- A blue glow round the front of a robot's base, showing people that it is at work.
- It lies in an open slot of the outer wall, 21 high. Datum: the slot's lower edge, level with the top of a flat rib that can carry the part.
- A lidar looks out through the same slot, 16 above the datum, and must stay unobstructed.
- The wall's outline is a rounded square, 530 long and 540 wide, 3 thick. The rib reaches from 3.2 to 26 inside the outer face.
- The slot is visible from the nose back to 25 behind the middle, on both sides. Over the last 85 of that length its lower edge curves up to meet the upper one; the datum is the level part.
- Light source: an LED strip, 4 thick and 8 high, flexible, standing on the rib.
- Wiped with disinfectant. One per robot, 200 robots a year.

The lidar leaves only the lower part of the slot for light, so the source can't face outward behind a tall diffuser. I light a flat sheet through its edge instead. It is opal blue acrylic, 10 mm thick, lying on the rib, and of a light-diffusing grade for edge lighting, as ordinary opal would lose most of the light before the outer edge, 16 mm away; its top stays 6 mm under the scan. The LED strip is stuck to the inner edge and shines outward, and the top and outer edge glow. Ten millimetres of edge covers the strip's 8 mm. The inner edge lies 20 mm inside the wall's face, so the strip still stands on the rib with about 2 mm to spare. The outer edge stays 0.7 mm inside the wall. Laser cutting suits this: it follows the outline without a tool and leaves acrylic edges clear enough to take light. It also leaves stress in them, and disinfectant would then craze them. So each cut piece is annealed at 70 to 80 °C for four hours and cooled slowly, before the strip is stuck on. Strong alcohol can craze even annealed acrylic, so the disinfectant in use must still be tried on an annealed offcut. One U-shaped piece, about 533 × 286 mm, has no joint to show as a dark line at the nose.

CAD program (CadQuery, mm):

```python
"""Light band. The floor of the lidar's slot, of opal blue sheet: the strip shines outward into its inner edge, and its top and outer edge glow."""

import math
import cadquery as cq

REAR, FRONT, WIDTH = -265, 265, 270
FULLNESS = 2.85  # 2 is an ellipse, more is squarer
DRAFT = 3  # the half shells lean this much at their parting
WALL = 3
SEAM, BOND = 0.5, 0.2  # gap between covers; glue line
BEHIND = WALL + BOND  # depth of what is bonded inside a shell
ARC_TIP_X = -25
LIGHT_BAND_H = 10
LIGHT_BAND_DEPTH = 20


def sin(degrees):
    return math.sin(math.radians(degrees))


def cos(degrees):
    return math.cos(math.radians(degrees))


def tan(degrees):
    return math.tan(math.radians(degrees))


def squircle(turn):
    reach = (abs(cos(turn)) ** FULLNESS + abs(sin(turn)) ** FULLNESS) ** (-1 / FULLNESS)
    return reach * cos(turn), reach * sin(turn)


def skin(turn):
    """The point of the skin at an angle from the nose."""
    u, v = squircle(turn)
    lean = tan(DRAFT) * WIDTH * abs(v)
    return (REAR + FRONT) / 2 + ((FRONT - REAR) / 2 - lean) * u, WIDTH * v


def beneath(turn, depth):
    """The point that lies depth under the skin."""
    (x, y), (x0, y0), (x1, y1) = skin(turn), skin(turn - 0.1), skin(turn + 0.1)
    length = math.hypot(x1 - x0, y1 - y0)
    return x - depth * (y1 - y0) / length, y + depth * (x1 - x0) / length


def contour(depth, first, last):
    count = max(6, 2 * round((last - first) / 22))
    return [beneath(first + (last - first) * k / count, depth) for k in range(count + 1)]


RING_TURNS = [180 + 360 * (k + 0.5) / 28 for k in range(28)]

left = contour(BEHIND + SEAM, 0, 180)
right = contour(BEHIND + SEAM, 180, 360)
# The inner outline has no crease at the parting.
inner = [beneath(turn, LIGHT_BAND_DEPTH) for turn in RING_TURNS]

front_side = (
    cq.Workplane("XY")
    .box(300, 600, 4 * LIGHT_BAND_H, centered=(False, True, True))
    .translate((ARC_TIP_X, 0, 0))
)

result = (
    cq.Workplane("XY")
    .spline(left, parameters=list(range(len(left))))
    .spline(right, parameters=list(range(len(right))))
    .close()
    .spline(inner, periodic=True, parameters=list(range(len(inner) + 1)), makeWire=True)
    .extrude(LIGHT_BAND_H)
    .intersect(front_side)
)
```
